Close the side opening over the two wrist motors in a robot's forearm. The motors are sealed themselves, so the job is to keep out knocks and dirt. Two air hoses pass about 30 mm in front of the opening and mustn't find anything to catch on.

Datum is the middle of the opening, which is 68 mm long and 76 mm high. The machined face round it is flat. A step in the casting stands 45 mm to the rear, and another 43 mm to the front. The forearm is 104 mm high here. Four M4 threads, 8 mm deep, lie 12 mm to the rear and 34 mm to the front, at ±47 mm in height. Weight at this end loads every joint behind it. Make 1,500 a year; a fitter may take it off during repairs.

A flat face and a flat opening need only a flat plate. It is laser-cut from 2 mm aluminium 5052, tumbled to take off the burr and painted. Aluminium saves weight at the end of the arm, and nothing loads the plate but a knock.

It measures 83 by 104 mm with 5 mm corners. That overlaps the opening by 7 mm at the rear, 8 mm at the front and 14 mm above and below. It ends flush with the forearm's top and bottom, and leaves 1 mm to the front step and 4 mm to the rear one, so it drops in without fitting.

Four 4.5 mm holes match the threads. The rear edge reaches 29 mm past the nearest screws and simply rests on the casting. Only the four screw heads stand up on the hose side.

The part in build123d (millimetres):

```python
"""Forearm cover. X runs to the front and Y up, and the middle of the opening is at X = 442, Y = 0. The face at Z = 2 lies on the casting."""

import math
from collections import namedtuple
from build123d import *

def level(z, x=0, y=0):
    """A face with u = X and v = Y that looks up."""
    return Plane((x, y, z), (1, 0, 0), (0, 0, 1))


def side(y, x=0, z=0):
    """A face with u = X and v = Z that looks to the right."""
    return Plane((x, y, z), (1, 0, 0), (0, -1, 0))


def at_spot(face, spot):
    return Plane(face.from_local_coords(spot), face.x_dir, face.z_dir)


def on(face, way=1, turn=0):
    """The place of a piece that stands on a face."""
    return face.location * Rot(0, 0, turn) * Rot(90 - 90 * way, 0, 0)


def oblong(u0, u1, v0, v1, radius=0):
    return [(u0, v0, radius), (u1, v0, radius), (u1, v1, radius), (u0, v1, radius)]


def grid(us, vs):
    return [(u, v) for u in us for v in vs]


Holes = namedtuple("Holes", "face way spots d depth kind pitch", defaults=[None])  # through, flat, ream, ream fully, tap, tap through
Spigot = namedtuple("Spigot", "face way steps cast")  # steps: (diameter, depth) from the end of a cast boss
Facing = namedtuple("Facing", "face way outline free", defaults=[True])  # free: nothing stands beside it
Pocket = namedtuple("Pocket", "face way outline depth")
Plate = namedtuple("Plate", "thickness outline holes windows", defaults=[(), ()])  # holes: (u, v, diameter)
PITCH = {3: 0.5, 4: 0.7, 5: 0.8, 6: 1, 8: 1.25, 10: 1.5, 12: 1.75, 16: 2}
CLEARANCE = {3: 3.4, 4: 4.5, 5: 5.5, 6: 6.6, 8: 9, 10: 11, 12: 13.5, 16: 18}
CAP_HEAD = {3: (5.5, 2.5), 4: (7, 3), 5: (8.5, 4), 6: (10, 5), 8: (13, 6), 10: (16, 8), 12: (18, 10), 16: (24, 14)}  # ISO 4762: head, key


class Screws(namedtuple("Screws", "d length grip face way spots button", defaults=[False])):
    """A pattern of screws. Their thread begins at face, and their heads bear grip away from it."""

    def tapped(self, face=None, way=None, through=0):
        depth = through or math.ceil(self.length - self.grip + 1.5 * PITCH[self.d])
        return Holes(face or self.face, way or self.way, self.spots, self.d, depth, "tap through" if through else "tap")

    def clear(self, face=None, way=None):
        face, way = face or self.face, way or self.way
        return Holes(face.offset(way * self.grip), way, self.spots, CLEARANCE[self.d], self.grip, "through")

    def sunk(self, depth, face=None, way=None):
        face, way = face or self.face, way or self.way
        return Holes(face.offset(way * (self.grip + depth)), way, self.spots, math.floor(CAP_HEAD[self.d][0] + 1), depth, "flat")

    def cut(self):
        return [(*spot, CLEARANCE[self.d]) for spot in self.spots]

    def places(self):
        return [self.face.location * on(level(self.way * self.grip, *spot), self.way) for spot in self.spots]


STOCK = 2.5  # on the cast faces that are machined
LEAD_IN = 0.5
CENTRE = [(0, 0)]
FOREARM_INNER = -30
FOREARM_COVER_SCREWS = Screws(4, 8, 2, side(FOREARM_INNER), -1, grid((430, 476), (-47, 47)))
FOREARM_COVER = Plate(2, oblong(401, 484, -52, 52, 5), FOREARM_COVER_SCREWS.cut())


def segments(outline):
    """The lines (start, end) and arcs (start, end, centre, counterclockwise) of an outline."""
    corners = []
    for k, corner in enumerate(outline):
        before, here, after = (Vector(*c[:2]) for c in (outline[k - 1], corner, outline[(k + 1) % len(outline)]))
        radius = corner[2] if len(corner) > 2 else 0
        back, ahead = (before - here).normalized(), (after - here).normalized()
        half = math.acos(max(-1, min(1, back.dot(ahead)))) / 2
        if radius > 0:
            run = radius / math.tan(half)
            corners.append((here + back * run, here + ahead * run, here + (back + ahead).normalized() * (radius / math.sin(half)), back.cross(ahead).Z < 0))
        else:
            corners.append((here, here))
    found = []
    for corner, following in zip(corners, corners[1:] + corners[:1]):
        found += [s for s in (corner, (corner[1], following[0])) if (s[1] - s[0]).length > 1e-6]
    return found


def inset(outline, by):
    """The outline drawn in all round."""
    if not isinstance(outline, list):
        return outline - 2 * by
    points = [Vector(*c[:2]) for c in outline]
    hand = math.copysign(1, sum(a.cross(b).Z for a, b in zip(points, points[1:] + points[:1])))
    drawn = []
    for k, corner in enumerate(outline):
        a, b = (points[k] - points[k - 1]).normalized(), (points[(k + 1) % len(points)] - points[k]).normalized()
        point = points[k] + Vector(-a.Y - b.Y, a.X + b.X) * (hand * by / (1 + a.dot(b)))
        radius = corner[2] if len(corner) > 2 else 0
        drawn.append((point.X, point.Y, radius and max(radius - by * math.copysign(1, hand * a.cross(b).Z), 0)))
    return drawn


def sketch(outline, face=Plane.XY):
    with BuildSketch(face) as drawn:
        if isinstance(outline, list):
            with BuildLine():
                for start, end, *arc in segments(outline):
                    if arc:
                        ThreePointArc(start, arc[0] + ((start + end) / 2 - arc[0]).normalized() * (start - arc[0]).length, end)
                    else:
                        Line(start, end)
            make_face()
        else:
            Circle(outline / 2)
    return drawn.sketch


def pad(outline, face, height, mode=Mode.ADD):
    extrude(sketch(outline, face), abs(height), dir=face.z_dir * math.copysign(1, height), mode=mode)


def turned(profile, face=Plane.XY, mode=Mode.ADD):
    section = Plane(face.origin, face.x_dir, -face.y_dir)
    revolve(sketch([(d / 2, z) for d, z in profile], section), Axis(face.origin, face.z_dir), mode=mode)


def drilled(holes):
    """The drill that opens these holes, and the depth of its full diameter."""
    pitch = holes.pitch or PITCH.get(holes.d)
    if holes.kind.startswith("tap"):
        return round(holes.d - pitch + 0.01, 1), holes.depth + 2 * pitch * (holes.kind == "tap")
    return (round(holes.d - 0.2, 1), holes.depth + (holes.kind == "ream")) if "ream" in holes.kind else (holes.d, holes.depth)


def cut_profile(cut):
    """What a round cut takes away, as (diameter, depth under its face)."""
    if isinstance(cut, Holes):
        drill, deep = drilled(cut)
        point = [(drill, cut.depth), (drill, deep), (0, deep + 0.3 * drill)] if cut.kind in ("tap", "ream", "ream fully") else [(0, cut.depth)]
        return [(0, 0), (cut.d, 0), (cut.d, cut.depth), *dict.fromkeys(point)]
    outside = isinstance(cut, Spigot)
    rim, top = cut.cast + 2 if outside else 0, 0
    profile = [(rim, 0)]
    for d, depth, *fit in cut.steps:
        profile += [(d + LEAD_IN * (-2 if outside else 2), top), (d, top + LEAD_IN)] if fit or outside else [(d, top)]
        profile.append((d, top := depth))
    return profile + [(rim, top)]


def machine(cuts):
    for cut in cuts:
        if isinstance(cut, Facing):
            pad(inset(cut.outline, -4 * cut.free), cut.face, cut.way * (STOCK + 2), Mode.SUBTRACT)
        elif isinstance(cut, Pocket):
            pad(cut.outline, cut.face, -cut.way * cut.depth, Mode.SUBTRACT)
        else:
            tool = make_round([(d, -cut.way * depth) for d, depth in cut_profile(cut)])
            add([at_spot(cut.face, spot).location * tool for spot in getattr(cut, "spots", CENTRE)], mode=Mode.SUBTRACT)


def pierce(holes, face, depth):
    for u, v, d in holes:
        pad(d, at_spot(face, (u, v)), depth, Mode.SUBTRACT)


def make_round(profile, cuts=()):
    with BuildPart() as piece:
        turned(profile)
        machine(cuts)
    return piece.part


plate = FOREARM_COVER
cuts = ()

with BuildPart() as piece:
    pad(plate.outline, Plane.XY, plate.thickness)
    pierce(plate.holes, Plane.XY, plate.thickness)
    for window in plate.windows:
        pad(window, Plane.XY, plate.thickness, Mode.SUBTRACT)
    machine(cuts)

result = piece.part
```
